The hollow body of a radio-frequency massage head separates a live electrode from the metal collar above it. The therapist grips it by hand, so it must insulate.

Datum: the collar's underside, Z up. The collar is 106 mm across, with 32 mm lobes centred at Y ±52. Its four M3 screws stand at radius 27 mm, 45°, and reach 4 mm below the datum. Under the lobe at Y −52 a socket's solder tails and wires need room; the port in the other lobe is a spare, closed by a stopper.

The electrode, a disc 68 mm across, seats at Z −61. It has four M3 threads at radius 24 mm on the X and Y axes, and an O-ring in its face covering 56 to 60 mm diameter. A sensor and a wire lug stand on it within 17 mm of the axis and must stay reachable from above.

The head presses with 80 N. Gel surrounds the tip. 200 a year.

The body must insulate, and it is a tapered shell with two bulges, pillars and a floor. At 200 a year it does not pay for a mould, so it is sintered from PA12 powder in one piece and painted.

The wall is 2.5 mm measured level. Square to the surface it is less: about 2.1 mm where the taper is steepest, and about 1.4 mm where the bulges slope back into it. That is still above the 1 mm or so that sintered nylon needs, but a knock would crack it there first. Pressing with 80 N puts about 80 / 507 = 0.16 MPa on its smallest ring, so handling sets the thickness. The outside runs from 105 mm at the collar to 67 mm at the electrode. The bulges start under the collar's lobes and fade into the taper, which gives the socket's wires room, and the same room under the spare port.

The floor is 4 mm thick and gives the O-ring a flat face. A 38 mm window in it leaves the sensor and lug within reach. Four 3.4 mm holes pass the electrode's screws.

Four 9 mm pillars rise from the floor to the collar. Each has a 4 mm hole, 7 mm deep, for an M3 insert set hot, since threads in nylon would wear.

The part in FreeCAD (millimetres):

```python
"""Head body."""

import math
import FreeCAD as App
import Part
from FreeCAD import Vector

LOBE_R = 52
HEAD_BODY_H, HEAD_WALL, HEAD_SCREW_R, HEAD_BOSS_D = 61, 2.5, 27, 9
HEAD_LINES = [(105, 0), (103, -9), (94, -20), (79, -32), (70, -45), (67, -HEAD_BODY_H)]
LOBE_LINES = [(0, LOBE_R, 31), (-12, 50, 30), (-26, 39, 27), (-42, 20, 22)]  # height, radius of the middle, diameter
TIP_SCREW_R = 24
TIP_WINDOW_D = 38
CLEARANCE = {3: 3.4, 4: 4.5, 5: 5.5, 6: 6.6, 8: 9}
Z_AXIS = Vector(0, 0, 1)


def ring(outside, inside, z0, z1):
    outer = Part.makeCylinder(outside / 2, z1 - z0, Vector(0, 0, z0))
    return outer.cut(Part.makeCylinder(inside / 2, z1 - z0 + 2, Vector(0, 0, z0 - 1)))


def spaced(count, start=0):
    return [start + 360 * k / count for k in range(count)]


def on_circle(radius, angles, z):
    return [Vector(radius * math.cos(math.radians(a)), radius * math.sin(math.radians(a)), z) for a in angles]


def make_head_body():
    """Tapered insulating body, with a swelling under each lobe of the collar."""
    def swept(wall):
        points = [Vector(d / 2 - wall, 0, z) for d, z in HEAD_LINES]
        flank = Part.BSplineCurve()
        flank.interpolate(points)
        rest = Part.makePolygon([points[-1], Vector(0, 0, -HEAD_BODY_H), Vector(0, 0, 0), points[0]])
        section = Part.Face(Part.Wire([flank.toShape()] + rest.Edges))
        form = section.revolve(Vector(0, 0, 0), Z_AXIS, 360)

        circles = [Part.Wire([Part.makeCircle(d / 2 - wall, Vector(-r, 0, z))]) for z, r, d in LOBE_LINES]
        lobe = Part.makeLoft(circles, True, False, False, 8)
        lobes = [lobe.rotated(Vector(0, 0, 0), Z_AXIS, -90 * side) for side in (1, -1)]
        return form.fuse(lobes).removeSplitter()

    floor = HEAD_WALL + 1.5 - HEAD_BODY_H
    body = swept(0).cut(swept(HEAD_WALL))
    bottom = ring(HEAD_LINES[-1][0] - HEAD_WALL, TIP_WINDOW_D, -HEAD_BODY_H, floor)  # floor above the electrode
    body = body.fuse(bottom).removeSplitter()

    # pillars for the collar's screws
    pillars = [Part.makeCylinder(HEAD_BOSS_D / 2, -floor, p)
               for p in on_circle(HEAD_SCREW_R, spaced(4, 45), floor)]
    body = body.fuse(pillars).removeSplitter()

    holes = [Part.makeCylinder(4 / 2, 7 + 1, p) for p in on_circle(HEAD_SCREW_R, spaced(4, 45), -7)]
    holes += [Part.makeCylinder(CLEARANCE[3] / 2, HEAD_WALL + 1.5 + 2, p)
              for p in on_circle(TIP_SCREW_R, spaced(4), -HEAD_BODY_H - 1)]
    return body.cut(holes)


result = make_head_body()
Part.show(result)
```
